- Pivot pin for a lever in a rotating cutter head. Half of the pins carry blade levers, and must also trim the blade at the lever's end by about 0.6 mm either way, from outside; the other half carry levers of centring jaws.
- Datum: z = 0 in the mid-plane of the lever slot; the pin comes in from one side.
- Lever: from z = 4 to 12, with a plain bush of 8 mm bore. The blade is 175 mm from the pivot; a roller held by a cone is 126 mm beyond it.
- A spacer with 8.5 mm bore ends at z = 3.95 and hangs on the pin's inner end. Another pin comes from the far side, so stay above z = 0.
- Head wall: from z = 12.1 to 20, with a 10 mm bore. An M4 set screw bears on the pin at z = 16.
- Load: 1000 N outward at the lever's middle, including centrifugal force.
- 1200 a year.

Shifting the pivot moves the blade by more than the shift, because the roller stays put: (175 + 126)/126 = 2.4 times. A throw of 0.25 mm therefore gives the 0.6 mm asked for. I put it into the pin itself: a 9.98 mm body in the head's wall and a 7.98 mm journal set 0.25 mm off centre.

The body ends flush at z = 20 with a 1.6 mm screwdriver slot, and the set screw locks it. The journal runs from z = 0.5 to 12.1, through the lever's bush and into the spacer.

The load acts 4.1 mm from the body, so the journal bends with 1000 x 4.1/50 = 82 MPa, little for 42CrMo4. The bush sees 1000/(8 x 8) = 16 MPa.

It is turned from bar; the journal is turned in jaws bored off centre and then ground. Chamfers of 0.4 mm lead both diameters in.

CAD program (build123d, mm):

```python
"""Eccentric."""

from build123d import *

LEAD_IN = 0.4
RUNNING = 0.02
LEVER_T = 8
LEVER_OFFSET = 8
PIVOT_D = 8
ECCENTRIC_D = 10
ECCENTRIC_THROW = 0.25
ECCENTRIC_END = 20
ECCENTRIC_SLOT = 1.6
UP = (0, 0, 1)
BACK = (0, 1, 0)
RIGHT = (1, 0, 0)
ON, UNDER = (Align.CENTER, Align.CENTER, Align.MIN), (Align.CENTER, Align.CENTER, Align.MAX)


def facing(at, way, x=None):
    """A place whose z axis looks along way."""
    way = Vector(way).normalized()
    x = Vector(x or (BACK if abs(way.X) > 0.9 else RIGHT))
    return Plane(at, x_dir=x - way * x.dot(way), z_dir=way).location


def outline(*corners):
    """A sketch through corners (u, v), or (u, v, radius) where they are rounded."""
    with BuildSketch() as sketch:
        Polygon(*[c[:2] for c in corners], align=None)
        for u, v, radius in (c for c in corners if len(c) > 2):
            fillet(sketch.vertices().sort_by_distance((u, v, 0))[0], radius)
    return sketch.sketch


def turned(*profile, mode=Mode.ADD):
    """Revolves a profile (radius, z) about z."""
    revolve(Plane.XZ * outline(*profile), axis=Axis.Z, mode=mode)


def rounds(points, way, d, length, mode=Mode.ADD):
    with Locations(*[facing(p, way) for p in points]):
        Cylinder(d / 2, length, align=ON, mode=mode)


LEVER_SLOT = LEVER_OFFSET + LEVER_T / 2 + 0.1
JOURNAL_R, JOURNAL_TIP = (PIVOT_D - RUNNING) / 2, 0.5

r = (ECCENTRIC_D - RUNNING) / 2
with BuildPart() as eccentric:
    turned((0, LEVER_SLOT), (r - LEAD_IN, LEVER_SLOT), (r, LEVER_SLOT + LEAD_IN), (r, ECCENTRIC_END), (0, ECCENTRIC_END))
    rounds([(ECCENTRIC_THROW, 0, JOURNAL_TIP)], UP, 2 * JOURNAL_R, LEVER_SLOT - JOURNAL_TIP)
    chamfer(eccentric.edges().group_by(Axis.Z)[0], LEAD_IN)
    with Locations((0, 0, ECCENTRIC_END)):
        Box(ECCENTRIC_D, ECCENTRIC_SLOT, ECCENTRIC_SLOT, align=UNDER, mode=Mode.SUBTRACT)

result = eccentric.part
```
